- Inner door of a cell culture incubator: it seals the gas in while the user looks at the cultures.
- Datum: the centre of the chamber's mouth, which is 620 x 750 mm with 80 mm corner radii.
- A soft gasket lip runs round the mouth, about 10 mm outside it, and needs a flat face.
- Right: two hinge clamps, each with two M4 bolts in 6 mm silicone sleeves, 294 mm from the centre and at heights of 180 and 200 mm, above and below.
- Left: the knob's 8 mm stud in a 10 mm sleeve, 295 mm from the centre at mid-height.
- Silicone pads seal round bolts and stud on both faces.
- Hinge brackets and keeper leave 336 mm free on either side of the centre.
- Gas pushes outward with up to 181 N (3.7 mbar on 0.49 m²).
- 180 °C inside for 2 h, then room air when the outer door is opened; ethanol.
- 1,500 a year.

Users must see in without letting the gas out, and the pane has to bear 180 °C and ethanol without clouding. That points to glass. I use 5 mm soda-lime, cut, ground and drilled, and toughened last, because toughened glass can't be worked. Toughening lets it stand the change from a hot chamber to room air, and if it breaks it falls into small blunt pieces.

The pane overlaps the mouth by 22 mm all round, so it measures 664 x 794 mm. The gasket's lip then meets flat glass about 12 mm inside the edge. Corners of 102 mm radius keep that overlap even. The pane weighs 0.518 m² x 5 mm x 2.5 kg per m² and mm = 6.5 kg.

The hinge holes are 7 mm and the stud's hole 10 mm, to take the sleeves that keep metal off the glass. Holes weaken a pane while it is toughened, so they stay at least two thicknesses, 10 mm, from each other and from the edge. The narrowest web is 20 - 7 = 13 mm.

CAD program (build123d, mm):

```python
"""Glass door."""

from build123d import *

ROOM_W = 620
ROOM_H = 750
ROOM_Z = 584
CORNER_R = 80
GLASS = 5
GLASS_LAP = 22
PIVOT_X = 344
PIVOT_ZS = (ROOM_Z - 190, ROOM_Z + 190)
CLAMP_X = 294
CLAMP_PITCH = 20
KNOB_X = -295
CUT = Mode.SUBTRACT


def front(x, z, y=0):
    """A place whose z points to the user and whose y points up."""
    return Plane((x, y, z), (1, 0, 0), (0, -1, 0)).location


BRACKET_SCREWS, CLAMP_SCREWS = ([front(x, z + s * CLAMP_PITCH / 2) for z in PIVOT_ZS for s in (-1, 1)] for x in (PIVOT_X, CLAMP_X))


def drill(places, d, reach=5):
    with Locations(*places):
        Cylinder(d / 2, 2 * reach, mode=CUT)


def mouth(grow):
    """The chamber's outline, grown all round."""
    with BuildSketch(mode=Mode.PRIVATE) as plan:
        RectangleRounded(ROOM_W + 2 * grow, ROOM_H + 2 * grow, CORNER_R + grow)
    return plan.sketch


GLASS_HOLES = [(KNOB_X, 0, 10)] + [(CLAMP_X, p.position.Z - ROOM_Z, 7) for p in CLAMP_SCREWS]

with BuildPart() as part:
    extrude(mouth(GLASS_LAP), GLASS)
    for x, y, d in GLASS_HOLES:
        drill([Pos(x, y)], d, GLASS)

result = part.part
```
